On a vehicle's deck stand guide rollers, each on one ball bearing. We need the piece on top that clamps the bearing's inner ring and keeps grit out of the roller.

Heights are from the deck. The inner ring (10 bore, about 16 across its face) has its upper face at 19; the post below ends at 18.5, inside the ring. The plastic roller turns with the outer ring. It is 44 mm across, its top is at 23, and it has a 25 mm opening there. Your piece stands still and must not touch it. One M6 countersunk screw runs down the axis through everything to a nut under the deck.

Rails brush past the roller's side, so stay inside its diameter. Carts pass overhead, so stay below 40. Boxes get dragged over the top: nothing may catch. Quantity: 1,600 a year, eight to a vehicle.

The piece has two jobs, clamping and covering, and takes a shape for each. A 16 mm boss sits on the inner ring alone and passes through the roller's 25 mm opening with 4.5 mm to spare all round. Above it a flange of 37 mm covers that opening by 6 mm on every side. It is 3.5 mm inside the roller's edge, so the rails never reach it.

The boss stands 5 mm out from under the flange, which puts the flange's underside at 24 mm: a narrow 1 mm gap over the turning roller. The flange is 3 mm thick, so the top is at 27 mm.

The screw's countersink is 3.4 mm deep, more than the flange, but it runs on into the boss. The head lies flush, and a 1 mm chamfer round the rim lets boxes slide over.

It is a purely round part, so it is turned from free-cutting steel bar, then nickel-plated against rust.

The part in build123d (millimetres):

```python
"""Roller cap; z = 0 is the boss's lower face, 19 above the deck."""

from build123d import *

LOW = (Align.CENTER, Align.CENTER, Align.MIN)
HIGH = (Align.CENTER, Align.CENTER, Align.MAX)
CLEAR = {3: 3.4, 4: 4.5, 5: 5.5, 6: 6.6, 8: 9}  # clearance holes, ISO 273 medium
SINK = 2.24  # head of an ISO 10642 screw over its thread
BEVEL = 1
ROLLER_CAP_D = 37
ROLLER_TOP = 27
ROLLER_BEARING = (10, 30, 9)
POST_D = 16
POST_H = 10
CAP_T = 3
CAP_H = ROLLER_TOP - POST_H - ROLLER_BEARING[2]


def bores(places, d, deep):
    """Holes in the part at hand, each from its place inward."""
    with Locations(*places):
        Cylinder(d / 2, deep, align=HIGH, mode=Mode.SUBTRACT)


def sinks(places, d, mouth):
    """90 degree countersinks in the part at hand."""
    with Locations(*places):
        Cone(d / 2, mouth / 2, (mouth - d) / 2, align=HIGH, mode=Mode.SUBTRACT)


with BuildPart() as cap:
    with Locations((0, 0, CAP_H)):
        Cylinder(ROLLER_CAP_D / 2, CAP_T, align=HIGH)
    chamfer(cap.edges().group_by(Axis.Z)[-1], BEVEL)
    Cylinder(POST_D / 2, CAP_H, align=LOW)
    bores([(0, 0, CAP_H)], CLEAR[6], CAP_H)
    sinks([(0, 0, CAP_H)], CLEAR[6], 6 * SINK)

result = cap.part
```
